Design a prop for a filter frame whose long sides are sucked inward when the air inlet is blocked.

- The two long rails, each 735 mm long and 149 mm high, stand 462 mm apart inside.
- At 12 kPa each rail takes 1.3 kN. A prop at mid-length carries about five eighths of that; with one near the top and one near the bottom, each takes about 410 N in compression.
- At each rail the prop must fit between the edge flange and a ledge: 10 mm of height near the bottom, 23 mm near the top.
- Filtered air flows past, so block as little of it as possible.
- Eight per machine, 2400 a year.

A slender prop under 410 N fails by buckling long before it crushes, so the section has to be stiff for its width. I use square aluminium tube, 9.5 mm (3/8 inch) outside with a 1.2 mm wall. It fits the 10 mm space with its glue line and blocks only 9.5 mm of the 735 mm width.

Taken as pinned at both ends, it buckles at π² × 69,000 × 435 / 462² ≈ 1390 N, more than three times the load. Direct stress is only about 11 MPa.

The length is 461.7 mm, leaving 0.15 mm of glue at each end. Standard tube sawn square needs no tool and no further work. The ends sit behind the rails' flanges and are glued there, so no screw hole breaks the frame's seal.

CAD program (OpenSCAD, mm):

```openscad
// Cell strut.

$fn = 96;

INCH = 25.4;
CELL_L = 468;
LIP = 1;
RAIL_WALL = 2;
RAIL_IN = LIP + RAIL_WALL;
ROOM_L = CELL_L - 2 * RAIL_IN;
STRUT = [0.375 * INCH, 0.375 * INCH, 1.2, 1.5];  // box section: width, height, wall, corner
BOND_LINE = 0.15;
CROSS_BAR_L = ROOM_L - 2 * BOND_LINE;

module rounded_rectangle(width, height, radius) {
    offset(r = radius)
        square([width - 2 * radius, height - 2 * radius], center = true);
}

// A box section from one long rail to the other; its ends lie behind their edge flanges.
module cross_bar(width, height, wall, radius) {
    rotate([90, 0, 90])
        linear_extrude(height = CROSS_BAR_L, center = true)
            difference() {
                rounded_rectangle(width, height, radius);
                rounded_rectangle(width - 2 * wall, height - 2 * wall, radius - wall);
            }
}

cross_bar(STRUT[0], STRUT[1], STRUT[2], STRUT[3]);
```
